This is the base plate of a small underwater vehicle, 300 a year, for fresh and salt water. Measured from the centre of its underside, with x aft, it carries two side plates 10 mm thick at y = ±60.5 and two cross plates 10 mm thick at x = ±123.5; each has one tenon 16 mm wide and 7.5 mm long at its middle. M4 × 20 countersunk screws come from below into nuts 9 mm above the plates' feet, at x = ±112 in the side plates and y = ±20 in the cross plates.

Two ballast stacks of 0.2 kg, and a third in salt water, 26 mm long and 60 wide, each on an M6 button-head bolt with a 12 mm washer, must slide along the centreline to trim the pitch. The vehicle stands on this plate, so nothing may project below. A strain line pulls aft with up to 100 N on the centreline, and must clear the cross plate.

The plate lives in water and shouldn't need buoyancy of its own, so I rout it from 8 mm HDPE, which just floats. Eight millimetres also takes the 7.5 mm tenons without letting them through.

The mortises are 16.2 × 10.2 mm, and a 4.5 mm hole at each corner makes room for the square tenon where a round cutter can't reach. The tenons locate the plates, so the eight 4.5 mm screw holes only clamp.

Ballast slides in a slot 200 mm long and 6.6 wide. From below it is widened to 12.6 mm and 5 mm deep: washer and bolt head, 4.9 mm together, stay inside, and 3 mm of plate is left to clamp on. Two long windows flank the slot.

The strain line gets a 10 mm eye at x = 142, in a rounded tongue that stands out from the stern edge. It has 9 mm of plate behind it, so 100 N shears two strips of 9 × 8 mm at 0.7 MPa. The tongue's roots have 5 mm fillets.

CAD program (OpenSCAD, mm):

```openscad
// Keel.

$fn = 96;
eps = 0.01;

BOLT_X = 123.5;
BOLT_Y = 60.5;
PLATE_T = 10;
KEEL_T = 8;
KEEL_L = 272;
KEEL_W = 148;
KEEL_R = 12;
WINDOW_R = 9;
KEEL_WINDOW = [-100, 100, 27, 47];
BALLAST_SLOT = 200;
ANCHOR_X = 142;
ANCHOR_D = 10;
TONGUE_W = 28;
TONGUE_FILLET = 5;
TENON_W = 16;
MORTISE_PLAY = 0.2;
MORTISE_DRILL = 4.5;
KEEL_BOLT_Y = 20;
KEEL_BOLT_X = 112;
KEEL_BOLT_D = 4.5;
COUNTERSINK = 9.2;
BALLAST_SLOT_W = 6.6;
BALLAST_RECESS = 5;
SIDES = [-1, 1];

KEEL_BOLTS = [
    for (p = [[BOLT_X, KEEL_BOLT_Y], [KEEL_BOLT_X, BOLT_Y]], a = SIDES, b = SIDES)
        [a * p[0], b * p[1], 0]
];
MORTISE = [TENON_W + MORTISE_PLAY, PLATE_T + MORTISE_PLAY];

module rounded_rectangle(length, width, radius) {
    offset(r = radius)
        square([length - 2 * radius, width - 2 * radius], center = true);
}

module slot(length, width) {
    hull()
        for (side = SIDES)
            translate([side * (length - width) / 2, 0])
                circle(d = width);
}

module window(x0, x1, y0, y1, radius) {
    translate([(x0 + x1) / 2, (y0 + y1) / 2])
        rounded_rectangle(abs(x1 - x0), abs(y1 - y0), radius);
}

module mortise() {
    square(MORTISE, center = true);
    for (a = SIDES, b = SIDES)
        translate([a * (MORTISE[0] / 2 - 1), b * (MORTISE[1] / 2 - 1)])
            circle(d = MORTISE_DRILL);
}

module outline() {
    offset(r = -TONGUE_FILLET) offset(delta = TONGUE_FILLET) {
        rounded_rectangle(KEEL_L, KEEL_W, KEEL_R);
        // A tongue with the eye for the tether's strain line
        translate([ANCHOR_X - TONGUE_W / 2, 0])
            slot(2 * TONGUE_W, TONGUE_W);
    }
}

module profile() {
    difference() {
        outline();
        translate([ANCHOR_X, 0])
            circle(d = ANCHOR_D);
        for (side = SIDES)
            window(KEEL_WINDOW[0], KEEL_WINDOW[1],
                   side * KEEL_WINDOW[2], side * KEEL_WINDOW[3], WINDOW_R);
        slot(BALLAST_SLOT, BALLAST_SLOT_W);
        // Mortises that locate cross plates and side plates
        for (side = SIDES) {
            translate([0, side * BOLT_Y])
                mortise();
            translate([side * BOLT_X, 0])
                rotate(90)
                    mortise();
        }
    }
}

// Bolt hole with a 90 degree countersink in the underside
module countersunk_hole() {
    translate([0, 0, -eps]) {
        cylinder(h = KEEL_T + 2 * eps, d = KEEL_BOLT_D);
        cylinder(h = COUNTERSINK / 2 + eps, r1 = COUNTERSINK / 2 + eps, r2 = 0);
    }
}

module keel() {
    difference() {
        linear_extrude(KEEL_T)
            profile();
        translate([0, 0, -eps])
            linear_extrude(BALLAST_RECESS + eps)
                slot(BALLAST_SLOT + 6, BALLAST_SLOT_W + 6);
        for (place = KEEL_BOLTS)
            translate(place)
                countersunk_hole();
    }
}

keel();
```
